Under a vacuum furnace, one horizontal pipe gathers the exhaust of two ports and passes it to the pump. The gas is hot argon with silicon monoxide, which leaves oxide dust. The crew clears the dust from both ends after every campaign of about 400 hours.

Measure x along the pipe from the furnace's axis. Two port pipes, 159 mm outside and 153 inside, come down onto it at x -320 and 320. A branch of the same size leaves level, toward the rear, at x -200. At each end sits a clean-out flange of 213 mm bore, its back at x ±684.

A cooling jacket of 235 mm bore surrounds the pipe over its length. Its water reaches 5 bar above the air's pressure while the pipe is evacuated. The empty furnace must reach 0.03 mbar. Build rate is 300 furnaces a year, with one pipe in each.

Dust decides the bore. At 213 mm it is flush with both clean-out flanges, so no ledge holds dust back when it is drawn out. The pipe is 304L, which resists the cooling water and can be welded to flanges and branches without losing that resistance. It is passivated after welding.

It is sawn from pipe to 1,368 mm, to fit between the flanges' backs. Three holes of 153 mm, two on top and one at the side, match the bores of the pipes that are welded over them. A portal mill opens them in the plain pipe.

The wall is 3 mm. Outside it is 219 mm across, which leaves 8 mm all round for water. With vacuum inside, the wall sees 0.6 MPa × 108 / 3 = 22 MPa. Buckling matters more: a long plain pipe would fold at 2 × 200,000 / 0.91 × (3 / 216)³ = 1.2 MPa, twice the load.

CAD program (OpenSCAD, mm):

```openscad
// Cross pipe.

$fn = 192;

function both(half, middle = 0) = [middle - half, middle + half];

eps = 1;
OUTLET_X = -200;
EXHAUST_PORTS = both(320);
ISO160 = [225, 153, 200, 8];  // ISO-F flange: outside, recess, bolt circle, holes
ISO_T = 16;
PIPE_WALL = 3;
CROSS_HALF = 700;
CROSS_BORE = 213;

module pipe(outside, bore, length) {
    difference() {
        cylinder(d = outside, h = length, center = true);
        cylinder(d = bore, h = length + 2 * eps, center = true);
    }
}

difference() {
    rotate([90, 0, 90])
        pipe(CROSS_BORE + 2 * PIPE_WALL, CROSS_BORE, 2 * (CROSS_HALF - ISO_T));

    for (x = EXHAUST_PORTS)
        translate([x, 0, 0])
            cylinder(d = ISO160[1], h = CROSS_BORE);

    translate([OUTLET_X, 0, 0])
        rotate([-90, 0, 0])
            cylinder(d = ISO160[1], h = CROSS_BORE);
}
```
